- Encloses the circuit board that reads a robot's position sensors, at the rear of its base.
- Mounting: between a flat steel stand and a flat lid, both made to suit the box. Four M6 screws run from the lid through to the stand, on a 180 x 100 mm pattern, and pull the two together.
- Contents: a 130 x 84 mm board hung on the lid, with its plugs and a loop of spare cable. They need at least 90 mm between stand and lid.
- Cables enter through the stand and the lid only.
- A second box stands beside it, with centres 206 mm apart.
- Engraving dust; both joints are closed with sealant.
- 3,000 a year.

Lid and stand already close two sides, and no cable passes the walls. What remains is a plain tube, so it is sawn from aluminium box section and painted: no welds and no threads. In this size and with these corners the section is not a stock one, so an extrusion die must be paid for once. It is spread over 3,000 boxes, or some 300 m of section, a year.

The section is 200 x 120 mm outside, which leaves 6 mm to the next box. With 4 mm walls the inside is 192 x 112 mm. The four screws pass inside it, 3 mm clear of the walls, so the box needs no holes and is simply clamped.

It is cut 98 mm long, 8 mm more than the contents ask. The two sawn ends must be flat and parallel, as their 4 mm rims carry the sealant. The outer corners are rounded to 6 mm and the inner ones to 2 mm, so the wall stays even.

CAD program (CadQuery, mm):

```python
"""Data box."""

import cadquery as cq

BOX = (200, 120, 98)
BOX_WALL = 4

outer = cq.Workplane("XY").rect(*BOX[:2]).extrude(BOX[2]).edges("|Z").fillet(6)
inner = (
    cq.Workplane("XY")
    .rect(BOX[0] - 2 * BOX_WALL, BOX[1] - 2 * BOX_WALL)
    .extrude(BOX[2])
    .edges("|Z")
    .fillet(6 - BOX_WALL)
)

result = outer.cut(inner)
```
